Needed: the part that clamps a fibre cable's aramid yarn and jacket on a metal anchor. 200,000 a year.

Positions in mm along the anchor's axis, from the front of its clamping seat:

- 0 to 4.5: Ø3.8, with two grooves 0.2 deep centred at 1.2 and 3.2, each 0.6 wide at the floor and 1.2 at the top. The yarn lies here.
- 4.5 to 7.5: Ø3.0. The slit end of the cable's jacket lies here; the cable is Ø3.
- The yarn carries up to 90 N.
- A rubber boot is stretched over the part afterwards, so the outside should be smooth and no more than Ø5.5.
- Room along the axis: 8.5.
- The part is threaded on the cable first and closed in place, without heat near the fibres.

Closing it cold, once it is on the cable, asks for a metal that yields easily and stays put. Soft copper tube does, and cutting it to length is the cheapest way to make a plain ring. The tube must be wider than the crimped ring, or it won't slide over the Ø3.8 seat with the yarn on it: 4.8 outside and 4.2 inside leaves (4.2 - 3.8) / 2 = 0.2 all round for the loose yarn.

The wall is 0.3. The ring is drawn as crimped, 3.8 inside and 4.4 outside, but without the yarn's thickness. A layer pressed to 0.1 makes it 4.0 inside and 4.6 outside there, still well under the 5.5 allowed. The die must be cut to suit the real yarn. A stepped die presses it into both grooves, so the yarn is bent over their edges as well as squeezed.

The length of 7.5 covers the whole seat. Over the thinner end it leaves (3.8 - 3.0) / 2 = 0.4 mm for the jacket, so one ring holds both yarn and jacket.

If the ring's section carried all 90 N, the stress would be 90 / (π x 4.1 x 0.3) = 23 MPa. The grip on the yarn is the less certain part, and a pull test must settle it.

The part in CadQuery (millimetres):

```python
"""Crimp ring. As crimped: it presses the aramid yarn into the anchor's grooves, and the jacket on its spigot.
The yarn's thickness is left out. Before crimping, the ring is a plain, wider tube."""

import cadquery as cq

ANCHOR_D = 3.8
RING_WALL = 0.3
RING_L = 7.5
GROOVES_X = (1.2, 3.2)
GROOVE = 0.2
CRIMP_SEAT = [(0, ANCHOR_D / 2), *[(x + dx, ANCHOR_D / 2 - GROOVE * (abs(dx) < 0.5)) for x in GROOVES_X for dx in (-0.6, -0.3, 0.3, 0.6)]]

bore = [*CRIMP_SEAT, (RING_L, ANCHOR_D / 2)]
ring = (
    cq.Workplane("XY")
    .polyline([*bore, *[(x, r + RING_WALL) for x, r in bore[::-1]]])
    .close()
    .revolve(360, (0, 0, 0), (1, 0, 0))
)

result = ring
```
